Two rollers on top of a handrail carry a 3.5 kg inspection robot along it at 170 mm/s.

- The rail is a tube of 42.4 mm, on some sites 32 to 51 mm, painted or stainless; it must not be scratched.
- The axles lie across the rail, 28 mm apart, and are set in height to suit the rail. The deck's underside is 52 mm above the rail's axis.
- Each runs on two 685 bearings (5 × 11 × 5 mm) on an M5 screw, with a 4 mm spacer, 7 mm across, between their inner rings.
- The post that holds the screw has its face 9 mm from the rail's middle; washers take 2 mm of that.
- Load: 34 N of weight and at worst a 150 N pull from below, all on one roller.
- Quiet indoors. 200 a year.

The thickest rail sets the diameter. A 51 mm tube leaves 52 − 25.5 = 26.5 mm under the deck, so the roller is 26 mm. That also leaves 2 mm between the two rollers.

The width is 14 mm: two bearings of 5 mm and the 4 mm spacer, with the bearings flush at both ends. Half of it is 7 mm, which fits beside the washers and the post.

Acetal is softer than the rail, so it won't scratch it, and it turns cleanly from bar. The tread is a plain cylinder with 1 mm chamfers, because the tube is round and sideways guidance isn't this roller's job.

Each bearing seat is bored to 10.92 mm, 0.08 mm under the bearing, for a press fit. Between the seats the bore narrows to 8.5 mm. The two shoulders keep the roller from walking off its bearings, and clear the inner rings and the spacer.

The model, in FreeCAD:

```python
"""Top roller, around its own axis: z runs along the axle, across the rail, and z = 0 is the middle of its width."""

import FreeCAD as App
import Part
from FreeCAD import Vector

SMALL_BEARING = (5, 11, 5)
ROLLER_D = 26
ROLLER_W = 14


def section(profile):
    """Half the section of a round piece: points (r, z)."""
    points = [Vector(r, 0, z) for r, z in profile]
    return Part.Face(Part.makePolygon(points + points[:1]))


def turned(profile):
    return section(profile).revolve(Vector(0, 0, 0), Vector(0, 0, 1), 360)


ROLLER_BORE = 8.5  # between the bearing seats
ROLLER_OUTSIDE = [(ROLLER_D / 2 - 1, -ROLLER_W / 2), (ROLLER_D / 2, 1 - ROLLER_W / 2), (ROLLER_D / 2, ROLLER_W / 2 - 1), (ROLLER_D / 2 - 1, ROLLER_W / 2)]


def roller_seat(top):
    """For a 685 bearing, pressed into acetal; the two shoulders keep the roller between its bearings."""
    seat, deep = SMALL_BEARING[1] - 0.08, SMALL_BEARING[2]
    return [(seat / 2 + 0.3, top), (seat / 2, top - 0.3), (seat / 2, top - deep), (ROLLER_BORE / 2, top - deep)]


outside = ROLLER_OUTSIDE

result = turned(outside + roller_seat(outside[-1][1]) + [(r, -z) for r, z in roller_seat(-outside[0][1])[::-1]])
Part.show(result)
```
